- Two a year, one for each rocker pivot of a rover.
- A 15 mm journal runs through two 15 x 32 x 9 sealed ball bearings with a spacer between their inner rings. This part closes the stack at the free end.
- Datum: the outer face of the last bearing's inner ring. The journal ends 0.5 mm inside it.
- An M8 hexagon bolt, 13 mm across flats and 20 long, screws into the journal's end. The thread is 18 mm deep, and at least 12 mm must engage.
- The bolt's clamp force, up to 5 kN, must reach the inner ring only. That ring is about 20 mm across; the seal begins beyond it.
- The ring turns slowly with the journal, through 20 degrees each way.

Because the journal stops 0.5 mm short, a plain disc on the bearing's face clamps the ring before it can touch the shaft. That is the part's whole function, so it stays a turned ring with two flat faces.

Its outside is 19 mm: wide enough to cover the inner ring from 15 mm outward, and small enough to miss the seal. The contact area is 107 mm², so 5 kN presses with 47 MPa. The bore is 8.2 mm, which passes the M8 bolt.

The bolt's head bears inside the ring's contact, so the disc is sheared between them: 5,000/(π x 13 x 4) = 31 MPa at 4 mm thick. That is easy for 6061-T6. Bending beside the bore comes nearer its yield, so the bolt mustn't pull harder than 5 kN. A plastic disc would creep and lose the clamp. With 4 mm used up here and 0.5 in the gap, 15.5 mm of thread engages.

The part in CadQuery (millimetres):

```python
"""Rocker cap."""

import cadquery as cq

CLEAR = {2.2: 2.7, 2.9: 3.4, 3: 3.4, 4: 4.5, 5: 5.5, 8: 8.2}  # holes that screws pass
SPACER_15 = 19
ROCKER_CAP = 4

outside = SPACER_15
bore = CLEAR[8]
length = ROCKER_CAP

result = cq.Workplane("XY").circle(outside / 2).circle(bore / 2).extrude(length)
```
